The top slot of an aluminium beam on a pick and place unit lies open for 248 mm, between a steel strip fixed in the slot and the plate on the beam's end, and needs a cover against dust and dropped screws. Measured down from the beam's top face, the mouth is 8 mm wide between lips 4.5 mm deep, below which the slot widens to 20 mm and ends at 12.25 mm; a thin sensor cable crosses 0.7 mm above the face. The cover carries no load, is fitted and removed by hand in a dry hall, and 100 are needed a year.

Nothing loads this cover, so it only has to stay in and come out again. Catalogue cover strip in polypropylene, sawn to length, does that without a tool of our own. I cut it to 247 mm, which leaves 1 mm over the open length.

The section is a channel with two legs 0.9 mm thick. They measure 8.04 mm across in the 8 mm mouth, so the cover does not rattle. Barbs 8.9 mm across snap in just below the lips, and the legs taper to 7.6 mm at their tips to lead them in. Each leg bends 0.45 mm over about 4 mm on the way, a strain near 4 %, which polypropylene stands repeatedly.

A rim of the same 8.9 mm rests on the beam and stops the cover from sinking in. It stands only 0.2 mm proud, clear of the cable.

The part in CadQuery (millimetres):

```python
"""Right slot cover, drawn upside down: z = 0 is the beam's top face, and +z runs down into the slot."""

import cadquery as cq

SLOT_W = 8
SLOT_LIP = 4.5
RIGHT_COVER_L = 247


def slot_cover_section():
    """A channel whose barbs snap behind the lips of a slot of 8."""
    leg, barb, inside = SLOT_W / 2 + 0.02, SLOT_W / 2 + 0.45, SLOT_W / 2 - 0.9
    half = [
        (barb, -0.2),
        (barb, 0),
        (leg, 0),
        (leg, SLOT_LIP + 0.05),
        (barb, SLOT_LIP + 0.05),
        (barb, SLOT_LIP + 0.4),
        (leg - 0.2, SLOT_LIP + 1.8),
        (inside, SLOT_LIP + 1.8),
        (inside, 0.8),
    ]
    return cq.Workplane("YZ").polyline(half + [(-x, y) for x, y in reversed(half)]).close()


length = RIGHT_COVER_L

result = slot_cover_section().extrude(length / 2, both=True)
```
